A linear axis, 130 mm wide and 1,292 mm long, needs a firm, locating seat on a slotted trolley frame. From the frame's front edge, the axis begins at 4 mm. Its floor has pairs of holes for M5 countersunk screws, 38 mm apart, at 90 mm and every 220 mm up to 1,190 mm; a locating hole and slot for 6 mm pins lie on its centre line at the last and first of these. The frame's slots for M6 nuts lie 30 mm either side of centre, and a cross slot lies at 90 mm. Behind the seat, the motor hangs over a 14 mm high distributor on the frame; its underside is 0.8 mm above the axis's. A moving column tilts the axis sideways with 85 N m. The trolley must stay light; 20 a year.

The axis's screws and the frame's slots do not line up, so the plate carries two rows: M6 screws down into the slots at ±30 mm, and M5 threads at ±19 mm for the axis. Both share six cross bars: four are 36 mm wide, and the two at the ends are wider. The M6 heads are sunk 7 mm and lie below the seat.

A thickness of 15 mm lifts the motor to 15.8 mm, which clears the distributor by 1.8 mm. It also gives the M5 screws ample thread.

The 85 N m pull with 2.2 kN across the M5 rows, 38 mm apart, and with 1.4 kN across the M6 rows, 60 mm apart; one screw of either size can hold that. Metal between the bars does little, so five windows of 184 × 92 mm take out 3.4 of 6.8 kg.

Two 6 mm dowels pressed into 5 mm deep reamed holes, 1,100 mm apart, set the axis's direction. The plate is routed from 6061 and anodised black.

The part in build123d (millimetres):

```python
"""Bed plate. x runs to the rear from the plate's front end, which lies 4 mm behind the frame's front edge; z runs up from the frame."""

from collections import namedtuple
from build123d import *

PITCH = {3: 0.5, 4: 0.7, 5: 0.8, 6: 1, 10: 1.5, 12: 1.5}
CORE = {3: 2.5, 4: 3.3, 5: 4.2, 6: 5, 10: 8.5}
CLEARANCE = {3: 3.4, 4: 4.5, 5: 5.5, 6: 6.6, 10: 11}
COUNTERBORE = {3: 6, 4: 8, 5: 10, 6: 11}
COUNTERSINK = 2.3
RUN_OUT = 3  # pitches drilled beyond a blind thread
REAM_RUN_OUT = 1
REAM_STOCK = 0.1
DOWEL_PRESS = 0.02  # the piece that keeps a dowel is reamed so much under size
PZ = (0, 0, 1)
Holes = namedtuple("Holes", "kind size face points depth sink", defaults=[0])


def both(size, middle=0):
    return [middle - size, middle + size]


def row(first, pitch, count):
    return [first + k * pitch for k in range(count)]


def grid(xs, ys, zs):
    xs, ys, zs = (v if isinstance(v, list) else [v] for v in (xs, ys, zs))
    return [(x, y, z) for x in xs for y in ys for z in zs]


PROFILE_W = 120
SLOT_AT = PROFILE_W / 4
MODULE_L = 1280
MODULE_W = 130
NOSE = 12
FLOOR_STATIONS, FLOOR_BOLT_Y = row(106, 220, 6), 19
LOCATOR_D = 6
LOCATOR_DEPTH = 5
LOCATOR_X = [FLOOR_STATIONS[0], FLOOR_STATIONS[-1]]
BED_L = MODULE_L + NOSE
BED_T = 15
BED_STATIONS, BED_BAR, BED_WINDOW_W, WINDOW_R = sorted(BED_L - x for x in FLOOR_STATIONS), 36, 92, 8
BED_SCREWS = Holes("counterbore", 6, PZ, grid(BED_STATIONS, both(SLOT_AT), BED_T), BED_T, 7)
BED_THREADS = Holes("tap through", 5, PZ, grid(BED_STATIONS, both(FLOOR_BOLT_Y), BED_T), BED_T)
BED_LOCATORS = Holes("ream", LOCATOR_D - DOWEL_PRESS, PZ, grid([BED_L - x for x in LOCATOR_X], 0, BED_T), LOCATOR_DEPTH)


def mouths(holes):
    return [Plane(point, z_dir=holes.face).location for point in holes.points]


def cut_holes(*patterns):
    for holes in patterns:
        size, depth = holes.size, holes.depth
        with Locations(*mouths(holes)):
            if holes.kind == "counterbore":
                CounterBoreHole(CLEARANCE[size] / 2, COUNTERBORE[size] / 2, holes.sink, depth)
            elif holes.kind == "countersink":
                CounterSinkHole(CLEARANCE[size] / 2, COUNTERSINK * size / 2, depth, 90)
            else:
                Hole((CLEARANCE[size] if holes.kind == "clear" else size) / 2, depth)
            if holes.kind == "tap":
                Hole(CORE[size] / 2, depth + RUN_OUT * PITCH[size])
            if holes.kind == "ream":
                Hole(round(size - REAM_STOCK, 1) / 2, depth + REAM_RUN_OUT)


def plate_outline(length, width, corner=0, middle=(0, 0)):
    with BuildSketch() as outline:
        with Locations(middle):
            Rectangle(length, width)
        if corner:
            chamfer(outline.vertices(), corner)
    return outline.sketch


def bed_plate_outline():
    return plate_outline(BED_L, MODULE_W, 1, (BED_L / 2, 0))


def bed_windows():
    """They lie under the module, between the bars that it is screwed to"""
    pitch = BED_STATIONS[1] - BED_STATIONS[0]
    with BuildSketch() as windows:
        with Locations(*[(x + pitch / 2, 0) for x in BED_STATIONS[:-1]]):
            RectangleRounded(pitch - BED_BAR, BED_WINDOW_W, WINDOW_R)
    return windows.sketch


with BuildPart() as part:
    extrude(bed_plate_outline(), BED_T)
    extrude(bed_windows(), BED_T, mode=Mode.SUBTRACT)
    cut_holes(BED_SCREWS, BED_THREADS, BED_LOCATORS)

result = part.part
```
